A router's gantry has two uprights, 660 mm apart and 160 mm deep at this height, with a thin upright beam across their front edges; this part ties the uprights together and backs the beam, which cutting can press against the middle of its front edge with 500 N. Measured back from that edge, each upright has 6.6 mm holes at 23, 59 and 99 mm, through which M6 screws reach 13.4 mm inward, and a place for a 6 mm dowel at 41 mm: the left one holds a pressed-in dowel, the right one has a sliding hole. The beam's M6 screws arrive 264 mm either side of the middle and reach 11 mm in, a rear cover needs M3 threads at ±95 and ±280 mm, and 120 are made a year.

The push comes from the front, so the material belongs in the depth. A plate 660 x 117 x 15 mm, lying flat behind the beam, bends only 500 x 660³ / (48 x 69,000 x 2.0 x 10⁶) = 0.022 mm at its middle. The depth leaves 18 mm behind the last upright screw.

The thickness of 15 mm comes from the edges: an M6 thread in the middle keeps 4.5 mm on each side. Both ends have three M6 threads and one dowel hole. The left hole slides over the upright's dowel; the right one is a press fit for its own, so the second upright can be slid on last. Front and rear edges have the threads for beam and cover.

It is milled from 6061-T6 plate on both faces, the edge holes are drilled in a jig, and it is anodised. The dowel holes are also reamed, to 6.02 mm on the left and 5.98 mm on the right, and plugged during anodising: a coat of 0.01 mm would narrow them by about as much, and the left one could then bind on its dowel.

CAD program (FreeCAD, mm):

```python
"""Lower rib; x = 0 is its middle, y = 119 its front edge, from which the brief measures, and z = 0 the middle of its thickness."""

import math
import FreeCAD as App
import Part
from FreeCAD import Vector

REAR = (0, 1, 0)
FRONT = (0, -1, 0)
BOTH = (1, -1)
PITCH = {2: 0.4, 2.5: 0.45, 3: 0.5, 4: 0.7, 5: 0.8, 6: 1, 8: 1.25}
CORE = {2: 1.6, 2.5: 2.05, 3: 2.5, 4: 3.3, 5: 4.2, 6: 5, 8: 6.8}
DOWEL_D, DOWEL_L, PRESS, SLIP = 6, 16, 5.98, 6.02  # ISO 2338 dowels and their reamers
DOWEL_DEPTH = DOWEL_L / 2 + 1
LEAD_IN, REAM_STOCK = 0.5, 0.15
SHEET = 1.5
BASE_W = 660
WALL = 20
UPRIGHT_FRONT = 119
BEAM_T = 14
RIB_T = 15
RIB_D = 117
RIB_SCREW_Y, RIB_DOWEL_Y, BEAM_SCREW_X = (142, 178, 218), 160, (264, BASE_W / 2 + WALL / 2)
RIB_REAR = UPRIGHT_FRONT + RIB_D
WASHER_T = 1.6
LID_SCREW_X = (-280, -95, 95, 280)


def on(way, level, points):
    """Places on the face that looks along way and lies at level; points give the other two coordinates."""
    k = [abs(w) for w in way].index(1)
    return [(Vector(*p[:k], level, *p[k:]), Vector(*way)) for p in points]


def mirrored(points):
    return [(s * a, b) for s in BOTH for a, b in points]


def holes(places, *steps, lead_in=0):
    """Stepped holes, (diameter, depth) from the mouth inward."""
    tools = []
    for mouth, way in places:
        inward = way * -1
        top = lead_in
        if lead_in:
            r = steps[0][0] / 2
            tools.append(Part.makeCone(r + lead_in, r, lead_in, mouth, inward))
        for d, depth in steps:
            tools.append(Part.makeCylinder(d / 2, depth - top, mouth + inward * top, inward))
            top = depth
    return tools


def thread_steps(m, grip):
    thread = math.ceil(2 * (grip + 1.5 * PITCH[m])) / 2
    return (m, thread), (CORE[m], thread + 2 * PITCH[m])


def tapped(m, grip, places):
    """Blind threads for screws that go in by grip."""
    return holes(places, *thread_steps(m, grip))


def dowel_holes(d, places):
    depth = DOWEL_DEPTH if d == SLIP else DOWEL_L / 2
    return holes(places, (d, depth), (DOWEL_D - REAM_STOCK, depth + 1), lead_in=LEAD_IN)


def rib_features():
    rib = Part.makeBox(BASE_W, RIB_D, RIB_T, Vector(-BASE_W / 2, UPRIGHT_FRONT, -RIB_T / 2))
    tools = []
    for hand in BOTH:
        tools += tapped(6, 35 - WALL - WASHER_T, on((hand, 0, 0), hand * BASE_W / 2, [(y, 0) for y in RIB_SCREW_Y]))
        tools += dowel_holes(PRESS if hand > 0 else SLIP, on((hand, 0, 0), hand * BASE_W / 2, [(RIB_DOWEL_Y, 0)]))
    tools += tapped(6, 25 - BEAM_T, on(FRONT, UPRIGHT_FRONT, mirrored([(BEAM_SCREW_X[0], 0)])))
    tools += tapped(3, 8 - SHEET, on(REAR, RIB_REAR, [(x, 0) for x in LID_SCREW_X]))
    for tool in tools:
        rib = rib.cut(tool)
    return rib


result = rib_features()
Part.show(result)
```
